A radio's tuning spindle needs its only bearing, fixed in the front wall of the steel chassis. Take the rear face of that wall as datum; the listener's side is "ahead".

- Wall: 1.2 mm thick, with a round 10.2 mm hole.
- Nut on the front of the wall: M10 × 0.75, 5 mm thick, the same as on the set's other controls.
- Spindle: ground steel, 5.95 mm. Its two retaining rings have their inner faces 6.7 mm ahead of the datum and 9.2 mm behind it.
- Loads: a drive cord pulls the spindle sideways with up to 13 N, 11 mm ahead; a finger may push the knob sideways with 10 N, 67 mm ahead.

The knob should not feel loose, and the spindle must not touch the 10 mm hole in the cabinet front. Turned by hand, dry room, no upkeep. 3,000 a year.

Both loads hang far out in front, so bearing length matters most. I use nearly all the room between the rings: 6.5 mm ahead of the datum and 9 mm behind, 15.5 mm in all. With both loads the same way, the front mouth carries (10 × 76 + 13 × 20) / 15.5 = 66 N.

The bore is 6 mm, 0.05 mm over the spindle. That lets the knob move about 0.2 mm each way, and the spindle stays well clear of its hole in the front.

Free-cutting brass runs quietly on steel and turns quickly. I start from 14 mm hexagon bar: the hole in the wall is round, so a spanner on the hexagon has to hold the bush while the nut is tightened. A plain 10 mm seat, 1 mm long, centres it in the wall. A 9 mm relief follows, so the thread runs out cleanly and the nut pulls up on the wall.

The model, in OpenSCAD:

```openscad
// Spindle bush.

$fn = 96;

BORE = 6;
BUSH_THREAD = 6.5;
BUSH_BODY = 9;
BUSH_AF = 14;
BUSH_SEAT = 1;
BUSH_RELIEF = 1.2;

eps = 0.01;

difference() {
    union() {
        translate([0, 0, -BUSH_BODY])
            cylinder(d = BUSH_AF / cos(30), h = BUSH_BODY, $fn = 6);

        // a seat that centres it, and M10 x 0.75
        translate([0, 0, -eps])
            cylinder(d = 10, h = BUSH_SEAT + eps);
        translate([0, 0, BUSH_SEAT - eps])
            cylinder(d = 9, h = BUSH_RELIEF + 2 * eps);
        translate([0, 0, BUSH_SEAT + BUSH_RELIEF])
            cylinder(d = 10, h = BUSH_THREAD - BUSH_SEAT - BUSH_RELIEF);
    }

    translate([0, 0, -BUSH_BODY - eps])
        cylinder(d = BORE, h = BUSH_BODY + BUSH_THREAD + 2 * eps);
}
```
